- Hollow screw in the top of a riveter's head: it backs the jaw spring, lets spent mandrels out, and comes off for cleaning.
- Datum: the top face of the cover plate, which is tapped M12 x 1 and 5 mm deep.
- The spring is 9.4 mm outside and 7 mm inside, 47 mm long when free, with a rate of 3.2 N/mm. With the handles open its lower end sits 46.9 mm down, and with them locked shut 45.1 mm.
- A 6 mm tube slides inside the plug. With a nosepiece fitted, its end moves between 8.1 mm below the datum and 0.7 mm above, and must stay in the plug.
- The jaw case rises to 13 mm below the datum.
- The user turns the plug with a steel strip 1.5 mm thick and 10 mm wide.
- The spring must push with less than 5 N when the thread lets go.
- 30,000 a year.

Length settles this piece. It must reach below 8.1 mm to keep the tube inside and stop short of the jaw case at 13 mm. At 9.5 mm it keeps 1.4 mm of the tube and clears the case by 3.5 mm.

The long thread makes it safe to unscrew, as long as the handles are open. The thread runs to 8.8 mm below the head, so the plug rises that far before it comes free. The spring is then only 0.8 mm short of its free length and pushes with about 2.5 N. With the handles locked shut it is still 2.6 mm short and pushes with 8.4 N, which misses the 5 N limit. The instructions must therefore tell the user to open the handles before unscrewing the plug.

The bore is 6.4 mm, which gives the tube 0.2 mm a side and leaves a ring at the bottom for the spring. A head 14 mm across and 1 mm high stops the plug on the plate. A slot 2 mm wide and 2 mm deep runs right across it for the strip.

All of this is lathe work with one slot, so the plug is turned from free-cutting steel 11SMnPb30 and zinc plated.

The model, in FreeCAD:

```python
"""Cap plug. The jaw spring's seat. The wrench's flat end unscrews it to clean the jaws, and its long thread lets the spring out first."""

import FreeCAD as App
import Part
from FreeCAD import Vector

PLUG_THREAD, PLUG_L, PLUG_HEAD_D, PLUG_HEAD_H, PLUG_BORE_D, PLUG_SLOT_DEPTH = 12, 9.5, 14, 1, 6.4, 2  # M12 x 1
RELIEF_W = 1.5
RELIEF_DEPTH = 0.7
DRIVE_SLOT_W = 2


def bored(profile, d):
    """A turned outside with a hole through it."""
    points = [(d / 2, profile[0][1]), *profile, (d / 2, profile[-1][1])]
    wire = Part.makePolygon([Vector(r, 0, z) for r, z in points + points[:1]])
    return Part.Face(wire).revolve(Vector(0, 0, 0), Vector(0, 0, 1), 360)


def plug_profile():
    thread, relief, head = PLUG_THREAD / 2, PLUG_THREAD / 2 - RELIEF_DEPTH, PLUG_HEAD_D / 2
    return [(relief, -PLUG_L), (thread, RELIEF_DEPTH - PLUG_L), (thread, -RELIEF_W), (relief, -RELIEF_W), (relief, 0), (head, 0), (head, PLUG_HEAD_H - 0.4), (head - 0.4, PLUG_HEAD_H)]


drive_slot = Part.makeBox(30, DRIVE_SLOT_W, 2 * PLUG_SLOT_DEPTH, Vector(-15, -DRIVE_SLOT_W / 2, PLUG_HEAD_H - PLUG_SLOT_DEPTH))

result = bored(plug_profile(), PLUG_BORE_D).cut(drive_slot).removeSplitter()
Part.show(result)
```
